Microphone mounts come with two socket threads, and a boom pole's tip has a stud for only one of them. This piece serves the other and comes off when it isn't needed.

Measured forward from the stud's seat, a steel flat 12 mm across:

- The stud is 3/8-16 UNC, ends at 10 mm, and is plain and 7.5 mm across for the first 2 mm.
- Mounts have a 5/8-27 UNS socket, 12 mm deep. They must bottom before their rim reaches the plastic boss 0.5 mm behind the seat.
- Users fit and remove it in the field with nothing more than what's in a pocket. It sometimes sticks in a mount, and must come out of there too.
- It carries 16 N of microphone, 80 mm ahead of the seat.
- It gets wet and handled often.

Volume: 30,000 a year.

Both threads are set, so what remains is the length and a way to turn it. At 13 mm long, it is 1 mm longer than a mount's socket is deep. The mount bottoms on its front end and its rim stays clear of the plastic.

A coin slot, 2.5 mm wide and 2 mm deep, crosses each end. The front slot tightens the adapter on the stud or takes it off. When it has stuck in a mount, the rear slot faces out and a coin turns it free. The front slot's floor is at 11 mm, 1 mm past the stud's end, so the stud doesn't block the coin.

C360 brass is turned from bar, tapped right through, and slotted by milling. About 2.6 mm of metal remains between the two threads. Nickel plating keeps it clean under wet hands. The outer edges have 0.7 mm chamfers, which help the mount start on its thread.

The model, in FreeCAD:

```python
"""Thread adapter. A coin slot in each end: one tightens it on the stud, the other turns it out of a mount"""

import FreeCAD as App
import Part
from FreeCAD import Vector

STUD_D = 9.525
ADAPTER_D = 15.875
ADAPTER_L = 13
ADAPTER_CHAMFER, COIN_W, COIN_DEPTH = 0.7, 2.5, 2

body = Part.makeCylinder(ADAPTER_D / 2, ADAPTER_L)
rims = [e for e in body.Edges if isinstance(e.Curve, Part.Circle)]
body = body.makeChamfer(ADAPTER_CHAMFER, rims)

hole = Part.makeCylinder(STUD_D / 2, ADAPTER_L + 2, Vector(0, 0, -1))
slots = [
    Part.makeBox(2 * ADAPTER_D, COIN_W, 2 * COIN_DEPTH, Vector(-ADAPTER_D, -COIN_W / 2, z - COIN_DEPTH))
    for z in (0, ADAPTER_L)
]

result = body.cut(hole).cut(slots)
Part.show(result)
```
